Design the cap through which a thumb works the power switch of a small toy drone. The switch has a round plunger 3.5 mm across with 0.25 mm of travel; take the middle of its top as datum, with the switch's body, 6 mm square, 5.4 mm below. The plunger can turn in that body. Above it the grey tail deck has a 9.3 mm hole on the same axis, its outer face about 2.9 mm above the datum and its underside about 1.7 mm above, both falling toward the tail by 6.3 degrees. The cap should lie nearly flush, keep its slope in line with the deck, stay on the plunger without glue and never come out through the hole. Yearly need: 200,000.

A small grey cap at this volume is a plain ABS moulding, parted at the top of its flange.

The head is 8.6 mm across, 0.35 mm a side inside the hole, and narrows upward by 1 degree. Its top is cut at 6.3 degrees and stands 3.2 mm above the plunger's end, about 0.3 mm proud of the deck, so the full 0.25 mm of travel leaves it no lower than flush.

Because the top slopes, the cap must not turn. Six crush ribs in a socket 2.4 mm deep close to 3.41 mm and grip the 3.5 mm plunger by 0.09 mm. Ribs give way more easily than a full ring, so the fit tolerates moulding scatter.

The grip only ties the cap to the plunger, and the plunger can turn in its switch. The grip alone would not keep the slope in line: after half a turn one edge stands about 0.9 mm too high. So two legs under the flange, 4 mm wide, 1 mm thick and joined to the stem, straddle the switch's body with 6.4 mm between them. They let the cap turn by no more than about 5 degrees, which shifts the height of its edge by 0.04 mm. They end 7.4 mm below the datum, 1.6 mm above the board, and overlap the body by 2 mm. An overlap of 1.2 mm would be too short if the grip ever fails, as the cap can then rise 1.4 mm before its flange meets the deck. The legs stand fore and aft, so the board's designer is asked to set the switch with its terminals to left and right. They also fit half a turn round, so the cap must be put on with its low edge toward the tail.

A flange of 10.6 mm is wider than the hole and keeps the cap inside if the grip ever fails. The core reaches up to 1.5 mm under the top, which thins the middle. The ring round it is still 2.9 mm thick, within the 3.5 mm or so that is usual for ABS, but it cools slowly and may sink at the top, so the first mouldings must be looked at for that. The stem's lower end stays 3 mm above the switch's body.

The part in CadQuery (millimetres):

```python
"""Power button."""

import math
import cadquery as cq

RIB = 1.1
DRAFT = 1.0
BUTTON_D = 8.6
BUTTON_SLOPE = 6.3
BUTTON_TOP = 37.8
BUTTON_SKIRT, BUTTON_RIBS, BUTTON_GRIP = 3.5, 6, 0.09
PLUNGER_D = 3.5
PLUNGER_TOP = 9
SWITCH_SIZE, SWITCH_H = 6, 3.6
LEG_W, LEG_T, LEG_PLAY, LEG_LAP = 4, 1.0, 0.2, 2.0  # legs that straddle the switch's body, and how far they overlap it
BOARD_Z = 24.6
BOARD_T = 1.0


def lean(height, angle):
    return height * math.tan(math.radians(angle))


def pillar(x, y, z0, z1, d, angle=0):
    """A round boss or hole of diameter d at z0 that narrows by angle toward z1."""
    height = abs(z1 - z0)
    base, axis = cq.Vector(x, y, z0), cq.Vector(0, 0, z1 - z0)
    if angle:
        solid = cq.Solid.makeCone(d / 2, d / 2 - lean(height, angle), height, base, axis)
    else:
        solid = cq.Solid.makeCylinder(d / 2, height, base, axis)
    return cq.Workplane(obj=solid)


def make_button():
    """Its top follows the slope of the deck; crush ribs in its stem grip the switch's plunger, and two legs keep it from turning.

    The origin is the middle of the sloping top, 3.2 mm above the plunger's end; z points up and x toward the tail.
    """
    slope = cq.Workplane("XY").transformed(rotate=(0, BUTTON_SLOPE, 0))
    seat = BOARD_Z + BOARD_T + PLUNGER_TOP - BUTTON_TOP
    button = (
        pillar(0, 0, -BUTTON_SKIRT, 1, BUTTON_D, DRAFT)
        .cut(slope.rect(2 * BUTTON_D, 2 * BUTTON_D).extrude(5))
        .faces(">Z")
        .edges()
        .fillet(0.4)
        .union(pillar(0, 0, -BUTTON_SKIRT, -BUTTON_SKIRT - RIB, BUTTON_D + 2))
        .union(pillar(0, 0, seat - 2.4, -BUTTON_SKIRT, PLUNGER_D + 2.6))
    )

    # legs fore and aft of the switch's body, and a bar that joins them to the stem
    body = seat - PLUNGER_TOP + SWITCH_H
    bar = cq.Workplane("XY", origin=(0, 0, seat - 2.4)).box(
        SWITCH_SIZE + LEG_T, LEG_W - 0.4, 1.5, centered=(True, True, False)
    )
    button = button.union(bar)
    z0, z1 = body - LEG_LAP, -BUTTON_SKIRT - RIB / 2
    slim0, slim1 = 2 * lean(body - z0, DRAFT), 2 * lean(body - z1, DRAFT)
    for side in (1, -1):
        leg = (
            cq.Workplane("XY", origin=(side * (SWITCH_SIZE / 2 + LEG_PLAY + LEG_T / 2), 0, z0))
            .rect(LEG_T - slim0, LEG_W - slim0)
            .workplane(offset=z1 - z0)
            .rect(LEG_T - slim1, LEG_W - slim1)
            .loft(ruled=True)
        )
        button = button.union(leg)

    ribs = (
        cq.Workplane("XY", origin=(0, 0, seat))
        .polarArray((PLUNGER_D - BUTTON_GRIP) / 2 + 0.4, 0, 360, BUTTON_RIBS)
        .circle(0.4)
        .extrude(-2.4)
    )
    socket = cq.Workplane("XY", origin=(0, 0, seat)).circle(PLUNGER_D / 2 + 0.2).extrude(-2.4).cut(ribs)
    return button.cut(socket).cut(pillar(0, 0, seat, -1.5, PLUNGER_D - 0.7))


result = make_button()
```
